In the clamp of a block-stacking robot, a lever and two equal links keep two opposed jaws central, and each jaw needs a post for its link's end. The jaw's cross tube is 80 mm square with a 5 mm wall and lies level. The post stands upright on the tube's centre line, and its top is 155 mm above the tube's upper face. There the link, 15 mm thick, swivels on a shoulder screw with a 16 mm shoulder and an M12 thread 18 mm long, with 0.5 mm of play below the link. If one jaw is stopped, the link pushes sideways with 12 kN. Twelve robots a year need 24 posts.

Bending rules here. The link's middle is 163 mm above the tube, so 12 kN makes 1.96 kN m at the upper wall. A round bar of 45 mm sees 219 MPa, which S355 bears; at 35 mm it would see 465 MPa and bend.

A 5 mm wall can't take such a moment from a post welded on top. The stud therefore runs through both walls, 235 mm long in all, and is welded at each. The walls then share the moment as a pair of forces 75 mm apart.

The top is flat and wide enough to seat the screw's shoulder, with a blind M12 thread 22 mm deep for its 18 mm. The piece is turned from bar: faced to length, chamfered by 1 mm at both ends, so it enters the tube's holes easily, then drilled and tapped.

The model, in CadQuery:

```python
"""Side link stud, upright on z = 0: its lower end, level with the tube's lower face and 80 mm below the upper one."""

import cadquery as cq

JAW_TUBE = (80, 80, 5)  # width, height, wall
SIDE_TUBE = (585, 1595)
LINK_T = 15
SIDE_LEVER_Z = 1775
PIVOT_THREAD = (12, 18)
STUD_D = 45
PITCH = {3: 0.5, 4: 0.7, 6: 1, 8: 1.25, 10: 1.5, 12: 1.75, 16: 2, 20: 2.5}
LEAD_IN = 1


def tap_blind(m, depth, top):
    """A thread of that depth in a core hole three pitches deeper, which ends in the drill's point."""
    core, floor = (m - PITCH[m]) / 2, depth + 3 * PITCH[m]
    profile = [(0, 0), (m / 2, 0), (m / 2, depth), (core, depth), (core, floor), (0, floor + 0.6 * core)]
    return (
        cq.Workplane("XZ")
        .polyline([(r, top - z) for r, z in profile])
        .close()
        .revolve(360, (0, 0, 0), (0, 1, 0))
    )


PIVOT_TAP = (PIVOT_THREAD[0], PIVOT_THREAD[1] + 4)
SIDE_STUD_L = SIDE_LEVER_Z + LINK_T - SIDE_TUBE[1] + JAW_TUBE[1] / 2

bar = (
    cq.Workplane("XY")
    .circle(STUD_D / 2)
    .extrude(SIDE_STUD_L)
    .edges("%CIRCLE")
    .chamfer(LEAD_IN)
    .cut(tap_blind(*PIVOT_TAP, SIDE_STUD_L))
)

result = bar
```
